Wanted: the lower half of a universal joint that turns a robot's telescopic shaft. Measure from the joint's centre, downward.

Above, a cross with 8 mm journals runs in flanged bushes, 10 mm outside, with 1 mm flanges that face each other 22 mm apart. The joint tilts up to 45°. The opposite half has ears that reach 18 mm from the axis and 9 mm past their pin. Below, an aluminium tube, 19.92 mm outside with a wall of 1.96 mm, ends at 22.5 mm. A sliding block rises to 51.5 mm.

Torque is 14 N m at peak and 30 N m if a brake closes at speed. There must be no play in the drive, and no grease. Wiped with damp cloths; 150 a year.

The fork swings with the shaft, so it is light: 6061-T6, turned to 36 mm and bored, with the ears milled and the whole anodised.

The gap is 24 mm, for the bushes and their flanges. Its floor lies 19.5 mm from the centre. At 45° the opposite ear's corner dips to 19.1 mm, so it just clears. The ears are 18 mm wide and widen into the body by 10 mm radii. I estimate 72 MPa in the eyes at peak torque and 155 at 30 N m, against a yield of 240.

The body ends at 50.5 mm, 1 mm short of the block, and takes 28 mm of tube in a 19.96 mm bore. Two crossed 6 mm pins, pressed through fork and tube, drive without play. At 30 N m each presses on the tube's wall with about 830 N, or 71 MPa.

The part in CadQuery (millimetres):

```python
"""Tube fork. Two solid pins through its whole width drive the upper telescope tube."""

import math

import cadquery as cq

LEAD_IN = 0.5
PLAY = 0.04
TIGHT = 0.03
FORK_D, FORK_GAP, EAR_W, EAR_ROOT, FORK_FLOOR, GAP_ROUND = 36, 24, 18, 10, 19.5, 1  # aluminium: at 45° of tilt an eye sees 46 MPa at the rated 9 N m and 72 at the peak of 14
TUBE_FORK_L = 31
TUBE_FORK_FLOOR = 3
TUBE_PIN_D = 6
TUBE_PINS = ((9, 0), (19, 90))
BUSH_D = 10
UPPER_TUBE = (20, 2, 535)
TUBE_UNDER = 0.08  # the tube is ground this much under size, to h6; hard-anodised, it runs in the sliding block's plastic liner with 0.05 to 0.1 of play


def fork_blank(length):
    """A round body with two ears that widen into it; the pins' axis is x."""
    ear, foot = EAR_W / 2, EAR_W / 2 + EAR_ROOT
    bottom = -FORK_FLOOR - length
    mid = EAR_ROOT * (1 - math.sqrt(0.5))
    profile = (
        cq.Workplane("YZ")
        .moveTo(-foot, bottom)
        .lineTo(foot, bottom)
        .lineTo(foot, -FORK_FLOOR)
        .threePointArc((ear + mid, mid - FORK_FLOOR), (ear, EAR_ROOT - FORK_FLOOR))
        .lineTo(ear, 0)
        .threePointArc((0, ear), (-ear, 0))
        .lineTo(-ear, EAR_ROOT - FORK_FLOOR)
        .threePointArc((-ear - mid, mid - FORK_FLOOR), (-foot, -FORK_FLOOR))
        .close()
        .extrude(FORK_D, both=True)
    )
    body = cq.Workplane("XY", origin=(0, 0, bottom)).circle(FORK_D / 2).extrude(length + FORK_FLOOR + FORK_D)
    gap = (
        cq.Workplane("XZ")
        .center(0, FORK_D / 2 - FORK_FLOOR)
        .rect(FORK_GAP, FORK_D)
        .extrude(FORK_D, both=True)
        .edges("|Y")
        .fillet(GAP_ROUND)
    )
    eyes = cq.Workplane("YZ").circle(BUSH_D / 2).extrude(FORK_D, both=True)
    return body.intersect(profile).cut(gap).cut(eyes)


TUBE_FORK_SEAT = -FORK_FLOOR - TUBE_FORK_FLOOR


def ground_d(size):
    return size[0] - TUBE_UNDER


def socket_d(size):
    return ground_d(size) + PLAY


end, bore = -FORK_FLOOR - TUBE_FORK_L, socket_d(UPPER_TUBE) / 2
socket = (
    cq.Workplane("XZ")
    .polyline([(0, end), (bore + LEAD_IN, end), (bore, end + LEAD_IN), (bore, TUBE_FORK_SEAT), (0, TUBE_FORK_SEAT)])
    .close()
    .revolve(360, (0, 0, 0), (0, 1, 0))
)
fork = fork_blank(TUBE_FORK_L).cut(socket)
for down, angle in TUBE_PINS:
    pin = (
        cq.Workplane("YZ", origin=(0, 0, TUBE_FORK_SEAT - down))
        .circle((TUBE_PIN_D - TIGHT) / 2)
        .extrude(FORK_D, both=True)
        .rotate((0, 0, 0), (0, 0, 1), angle)
    )
    fork = fork.cut(pin)

result = fork
```
